A motor's power lead needs an anchorage that also covers the place where its wires go inside. Datum: a milled pad, 21.2 mm wide and 5 mm long, midway between two blind M2.5 threads at x = ±7.8; y points forward, z up. The lead, 7 mm thick, leaves forward with its axis at z = 5. On it is crimped a hexagonal brass ferrule, 8.2 mm across flats and 4 mm long, flats up and down, its middle at y = 14.85. Through it the clamp must take 100 N of pull, some push, and twist. In front of the pad the housing's top lies 0.4 to 0.6 mm higher. A rubber bush sits on it at y = 6.8, its head 13 x 4.6 mm with its top at z = 1.67; keep it from rising. Another part begins at y = -3.8. Height limit: 15 mm. Splashes, about 100 °C; sealing isn't this part's task. 50,000 a year.

The ferrule does the holding, so the clamp is a hood with a close room for it. PBT with 30% glass is stiff enough when warm, and one moulding forms every wall.

Pull goes into a nose wall, 2.4 mm thick at its foot, whose arch is 7.2 mm wide: the lead passes, the ferrule doesn't. They overlap by about 11 mm², so 100 N presses with 9 MPa. A 1.1 mm cross rib behind takes push. The ferrule has 0.25 mm of play at each end, and 0.1 mm near the roof, where the room's draft narrows it. Its upper flat lies 0.2 mm under the roof and its lower one just above the housing, which stops twist.

Two ribs run lengthwise at x = ±5.5. They centre the ferrule, and their undersides at z = 1.9 keep the bush's head down.

The hood is 20.8 mm wide and 10.6 mm high, and reaches from y = -3 to 19.5. Two feet 0.8 mm high stand on the pad, so the nose clears the housing and the screws don't bend it. A pocket cored between the screws evens out the walls.

The part in FreeCAD (millimetres):

```python
"""Power cable clamp."""

import math
import FreeCAD as App
import Part
from FreeCAD import Vector

CLEARANCE_HOLE = {2: 2.4, 2.5: 2.9, 3: 3.4}
BRACKET_T = 5
CLAMP_DRAFT = 1
PAD_MARGIN = 0.2
POWER_LEAD_H = 5
HOOD_GAP = 0.8  # the height of its feet; its nose stands just clear of the housing, and seals nothing
HOOD_SCREW_X = 7.8
HOOD_W, HOOD_TOP_W, HOOD_H, HOOD_SHOULDER = 20.8, 12, 10.6, 8.1
HOOD_FRONT, HOOD_BACK = 19.5, 3
HOOD_CREASE_Y, HOOD_FALL = 4.8, 1.3
HOOD_FRONT_DRAFT = 3
HOOD_SEAT, HOOD_RECESS_X, HOOD_RECESS_Y, HOOD_RECESS_R = 6.2, 5, 2.8, 2
HOOD_WALL = 1.5
HOOD_NOSE_WALL = 2.4
HOOD_ROOF = 1.3
HOOD_MOUTH_W, HOOD_MOUTH_R = 7.2, 0.5
FERRULE_L = 4
FERRULE_PLAY = 0.25
GRIP_RIB, GRIP_RIB_X, GRIP_RIB_FOOT = 1.1, 5.5, 1.9
GRIP_FRONT = HOOD_FRONT - HOOD_NOSE_WALL
GRIP_BACK = GRIP_FRONT - FERRULE_L - 2 * FERRULE_PLAY


def slope(degrees):
    return math.tan(math.radians(degrees))


def polygon(points):
    """A flat face with these corners."""
    return Part.Face(Part.makePolygon(points + points[:1]))


def across(points):
    """A (y, z) profile drawn out along x, well past both sides of the clamp."""
    return polygon([Vector(-HOOD_W, y, z) for y, z in points]).extrude(Vector(2 * HOOD_W, 0, 0))


def rounded_rectangle(x, y, z, width, depth, radius):
    """The outline of a rounded rectangle about (x, y), at height z."""
    dx, dy = width / 2 - radius, depth / 2 - radius
    arcs = []
    for i, (sx, sy) in enumerate(((1, 1), (-1, 1), (-1, -1), (1, -1))):
        centre = Vector(x + sx * dx, y + sy * dy, z)
        arcs.append(Part.makeCircle(radius, centre, Vector(0, 0, 1), 90 * i, 90 * (i + 1)))
    edges = []
    for arc, following in zip(arcs, arcs[1:] + arcs[:1]):
        edges.append(arc)
        edges.append(Part.makeLine(arc.valueAt(arc.LastParameter), following.valueAt(following.FirstParameter)))
    return Part.Wire(edges)


def drafted(x, y, width, depth, radius, start, height, degrees):
    """A rounded rectangle drawn up along z from start; its sides lean in by the draft angle."""
    lean = height * slope(degrees)
    bottom = rounded_rectangle(x, y, start, width, depth, radius)
    top = rounded_rectangle(x, y, start + height, width - 2 * lean, depth - 2 * lean, radius - lean)
    return Part.makeLoft([bottom, top], True, True)


def hood_prism(inset, roof, y0, y1, front_draft=CLAMP_DRAFT):
    """The power clamp's bevelled shape from y0 to y1, or the room inside it."""
    half, top, shoulder = HOOD_W / 2 - inset, HOOD_H - roof, HOOD_SHOULDER - inset / 2 - roof / 4
    side = [(half, HOOD_GAP), (half - shoulder * slope(CLAMP_DRAFT), shoulder), (HOOD_TOP_W / 2 - inset / 4, top)]
    outline = side + [(-x, z) for x, z in reversed(side)]
    prism = polygon([Vector(x, y0, z) for x, z in outline]).extrude(Vector(0, y1 - y0, 0))
    return prism.common(across([
        (y0, HOOD_GAP),
        (y1, HOOD_GAP),
        (y1 - HOOD_H * slope(front_draft), HOOD_H + HOOD_GAP),
        (y0 + HOOD_H * slope(CLAMP_DRAFT), HOOD_H + HOOD_GAP),
    ]))


def hood_corner(side):
    """A back corner of the power clamp, where one of its screws sits."""
    return drafted(side * (HOOD_RECESS_X + HOOD_W / 4), HOOD_RECESS_Y - HOOD_W / 4,
                   HOOD_W / 2, HOOD_W / 2, HOOD_RECESS_R, HOOD_SEAT, HOOD_H, -CLAMP_DRAFT)


def arch(width, floor):
    """A round-headed opening about the power lead, from the floor up."""
    lean = (POWER_LEAD_H - floor) * slope(CLAMP_DRAFT)
    right, left = Vector(width / 2, 0, POWER_LEAD_H), Vector(-width / 2, 0, POWER_LEAD_H)
    head = Part.Arc(right, Vector(0, 0, POWER_LEAD_H + width / 2), left).toShape()
    legs = Part.makePolygon([left, Vector(-width / 2 - lean, 0, floor), Vector(width / 2 + lean, 0, floor), right])
    return Part.Face(Part.Wire([head] + legs.Edges))


def hood_ribs():
    """Two ribs along the clamp: they centre the ferrule, whose flats lie between roof and housing, and keep the bush's head down."""
    foot, root = GRIP_RIB / 2, GRIP_RIB / 2 + (HOOD_H - GRIP_RIB_FOOT) * slope(CLAMP_DRAFT / 2)
    section = [(-foot, GRIP_RIB_FOOT), (foot, GRIP_RIB_FOOT), (root, HOOD_H), (-root, HOOD_H)]
    return [polygon([Vector(x + rib_x, 0, z) for x, z in section]).extrude(Vector(0, HOOD_FRONT, 0))
            for rib_x in (-GRIP_RIB_X, GRIP_RIB_X)]


clamp = hood_prism(0, 0, -HOOD_BACK, HOOD_FRONT, HOOD_FRONT_DRAFT)
clamp = clamp.cut(across([(HOOD_CREASE_Y, HOOD_H), (-HOOD_BACK, HOOD_H), (-HOOD_BACK, HOOD_H - HOOD_FALL)]))
for side in (-1, 1):
    clamp = clamp.cut(hood_corner(side))

# rooms for the ferrule and for the cores, and a cored pocket between the screws
for y0, y1 in ((GRIP_BACK, GRIP_FRONT), (HOOD_RECESS_Y + HOOD_WALL, GRIP_BACK - GRIP_RIB)):
    room = hood_prism(HOOD_WALL, HOOD_ROOF, y0, y1)
    for rib in hood_ribs():
        room = room.cut(rib)
    clamp = clamp.cut(room)
pocket_depth = HOOD_BACK + HOOD_RECESS_Y - HOOD_WALL
clamp = clamp.cut(drafted(0, HOOD_WALL - HOOD_BACK + pocket_depth / 2,
                          2 * (HOOD_RECESS_X - HOOD_WALL), pocket_depth, 0.8,
                          HOOD_GAP, HOOD_H - HOOD_FALL - HOOD_ROOF - HOOD_GAP, CLAMP_DRAFT))
mouth = arch(HOOD_MOUTH_W, HOOD_GAP).extrude(Vector(0, HOOD_FRONT, 0))
clamp = clamp.cut(mouth.translated(Vector(0, GRIP_BACK - 2 * GRIP_RIB, 0))).removeSplitter()
clamp = clamp.makeFillet(HOOD_MOUTH_R, [
    edge for edge in clamp.Edges
    if edge.CenterOfMass.y > HOOD_FRONT - 1 and abs(edge.CenterOfMass.x) < HOOD_MOUTH_W / 2 + 0.5
    and HOOD_GAP + 1 < edge.CenterOfMass.z < HOOD_H - 1])

# two broad feet on the pad
foot = HOOD_W / 2 - HOOD_RECESS_X + HOOD_WALL
foot_depth = BRACKET_T - 2 * PAD_MARGIN
clamp = clamp.multiFuse([
    Part.makeBox(foot, foot_depth, HOOD_GAP, Vector(x, -foot_depth / 2, 0))
    for x in (-HOOD_W / 2, HOOD_W / 2 - foot)]).removeSplitter()
for x in (-HOOD_SCREW_X, HOOD_SCREW_X):
    clamp = clamp.cut(Part.makeCone(CLEARANCE_HOLE[2.5] / 2 + 0.06, CLEARANCE_HOLE[2.5] / 2, HOOD_SEAT, Vector(x, 0, 0)))

result = clamp
Part.show(result)
```
